Each end of a patrol robot's folded steel tub has to be closed, yet still let a battery or a motor drive slide through. Inside, the tub is 444 mm wide and 217 mm high, with 5 mm bend radii; its 4 mm top flanges leave a gap of 372 mm between them, and a flat deck lies on top of the flanges. Measured from the centre of that inside section, the battery is 316 mm wide over its ears and reaches from 91.5 mm below to 78.5 mm above. A gasketed door outside, 356 x 221 mm and central on the same point, is held by ten M4 screws, at heights of ±102.5 mm at 56.7 and 170 mm either side, and at ±170 mm at mid-height. The part must also keep the thin tub from racking. Wet floors outside; 40 a year.

The piece is a frame: an opening that the battery passes, and as much plate as is left. I cut it by laser from 4 mm S235, which welds straight to the steel tub and gives an M4 thread nearly six turns, so no nuts are needed behind.

The outline is 443.6 x 216.6 mm, 0.2 mm clear all round for welding, with 5.5 mm corners that clear the tub's bends. A tongue 371 mm wide rises between the flanges and stops 0.3 mm below their top, so it closes that gap without lifting the deck.

The opening is 320 x 185 mm with 10 mm corners. That leaves the battery 2 mm a side, 1 mm underneath and 14 mm above, which is more than it needs, as the opening is central like the door's screws. The frame is only 15.8 mm high below it and 19.7 mm above, so these strips, not the side areas of about 62 mm each, limit its stiffness against racking. The ten threads are tapped in a jig before the wall is welded in and coated with the tub. They are plugged against the paint, and a tap is run through them afterwards, as the lowest four lie only 5.8 mm from the weld. The door's gasket reaches 2.2 mm below the frame, over that weld, so the weld is ground flush outside.

CAD program (CadQuery, mm):

```python
"""End wall."""

import cadquery as cq

TUB_X = 226
TUB_Z = 135
TUB_T = 4
TUB_BEND = 5
TUB_FLANGE = 40
DECK_Z = 360
END_WAY = (320, 185)
DOOR_SCREW_OUT = 10
DOOR_R = 10


def door_holes(way, columns, sides=False):
    """Round a service opening."""
    x, y = way[0] / 2 + DOOR_SCREW_OUT, way[1] / 2 + DOOR_SCREW_OUT
    spots = [(x * (2 * k / (columns - 1) - 1), side) for k in range(columns) for side in (-y, y)]
    return spots + ([(-x, 0), (x, 0)] if sides else [])


def make_end_wall():
    """Frames one end of the tub: the battery goes in through the rear one, the motor drive through the front one. Its outer face is at z = 0, and z points into the tub; the holes go right through."""
    height = DECK_Z - TUB_Z - 2 * TUB_T
    tab = (
        cq.Workplane("XY")
        .center(0, height / 2)
        .rect(2 * (TUB_X - TUB_FLANGE) - 1, 2 * TUB_T - 0.6)
        .extrude(TUB_T)
    )
    opening = cq.Workplane("XY").rect(*END_WAY).extrude(TUB_T).edges("|Z").fillet(DOOR_R)
    return (
        cq.Workplane("XY")
        .rect(2 * (TUB_X - TUB_T) - 0.4, height - 0.4)
        .extrude(TUB_T)
        .edges("|Z")
        .fillet(TUB_BEND + 0.5)
        .union(tab)
        .cut(opening)
        .faces(">Z")
        .workplane(origin=(0, 0, TUB_T))
        .pushPoints(door_holes(END_WAY, 4, sides=True))
        .hole(4)
    )


result = make_end_wall()
```
